The body of a small hopping robot hangs under a 10 mm boom tube from two of these, 47 mm apart along it. Each carries the flat top of the hip's frame, 10 mm below the tube's axis and 4 mm thick, by two M2.5 screws that come up from below at 5.25 mm either side of the centre plane; along the tube the frame's two pairs of screw holes are 38 mm apart. Together they must hold the hip motor's stall torque of 2.4 N m about the tube, and the shock of a 20 N landing, yet let the body be slid and turned when it is set up; four are needed a year, for dry indoor use.

The body has to be lined up on the boom before it is fixed, so the part slides first and grips second. It is milled from aluminium 6061-T6 as a 16 × 14 × 20 mm block with a 10.1 mm bore and a 0.8 mm slit up to the top.

A cross slit 9 mm deep splits the top into two jaws, each with its own M3 hole 7.3 mm above the axis. One screw is enough: at 1.1 N m it pulls about 1830 N, which at 0.15 friction holds 2.7 N m. The second hole stays free.

In the underside two blind M2.5 threads, 4.7 mm deep, take the frame's screws and stay clear of the bore. They lie 4.5 mm off the middle of the length, and the two clamps are turned so that these ends face each other: 47 - 2 × 4.5 = 38 mm, as in the frame. If one clamp took the whole stall torque, the screw farther from the edge it tips on would see at most 2400/13.25 = 181 N.

The part in FreeCAD (millimetres):

```python
"""Boom clamp."""

import FreeCAD as App
import Part
from FreeCAD import Vector
from math import radians, tan

PITCH = {2.5: 0.45}
DRILL_POINT = 118
LEAD_IN = 0.3
BLOCK_W = 16
CLAMP_BORE = 10.1                           # slides along drawn, anodised tube
HOLE_X = 5.25
SLIT = 0.8
CROSS_SLIT_DEPTH = 9
CLAMP_L, CLAMP_H, CLAMP_HOLE_Y, CLAMP_PINCH_Z = 14, 20, 4.5, 7.3
X, Y, Z = Vector(1, 0, 0), Vector(0, 1, 0), Vector(0, 0, 1)


def point_of(d):
    return d / 2 / tan(radians(DRILL_POINT / 2))


def seat(d, length):
    """A bored seat along Y with its lead-in at both ends."""
    r = d / 2
    return [Part.makeCylinder(r, length, Vector(0, -length / 2, 0), Y),
            Part.makeCone(r + LEAD_IN, r, LEAD_IN, Vector(0, -length / 2, 0), Y),
            Part.makeCone(r, r + LEAD_IN, LEAD_IN, Vector(0, length / 2 - LEAD_IN, 0), Y)]


def blind_thread(at, d, depth):
    """A blind tapped hole along Z; under the thread the drill goes two pitches further."""
    drill_d, drill_depth = round(d - PITCH[d], 2), depth + 2 * PITCH[d]
    return [Part.makeCylinder(d / 2, depth, at, Z),
            Part.makeCylinder(drill_d / 2, drill_depth, at, Z),
            Part.makeCone(drill_d / 2, 0, point_of(drill_d), at + Z * drill_depth, Z)]


CLAMP_PINCH = [Vector(BLOCK_W / 2, side * CLAMP_HOLE_Y, CLAMP_PINCH_Z) for side in (-1, 1)]

cuts = seat(CLAMP_BORE, CLAMP_L)
for at in CLAMP_PINCH:
    cuts.append(Part.makeCylinder(3 / 2, BLOCK_W, at, -X))
    cuts.append(Part.makeCylinder(3.2 / 2, BLOCK_W / 2, at, -X))
for side in (-1, 1):
    cuts += blind_thread(Vector(side * HOLE_X, CLAMP_HOLE_Y, -CLAMP_H / 2), 2.5, 4.7)

cuts.append(Part.makeBox(SLIT, CLAMP_L, CLAMP_H, Vector(-SLIT / 2, -CLAMP_L / 2, 0)))
cuts.append(Part.makeBox(BLOCK_W, SLIT, CROSS_SLIT_DEPTH,
                         Vector(-BLOCK_W / 2, -SLIT / 2, CLAMP_H / 2 - CROSS_SLIT_DEPTH)))

clamp = Part.makeBox(BLOCK_W, CLAMP_L, CLAMP_H, Vector(-BLOCK_W / 2, -CLAMP_L / 2, -CLAMP_H / 2))
for tool in cuts:
    clamp = clamp.cut(tool)

result = clamp.removeSplitter()
Part.show(result)
```
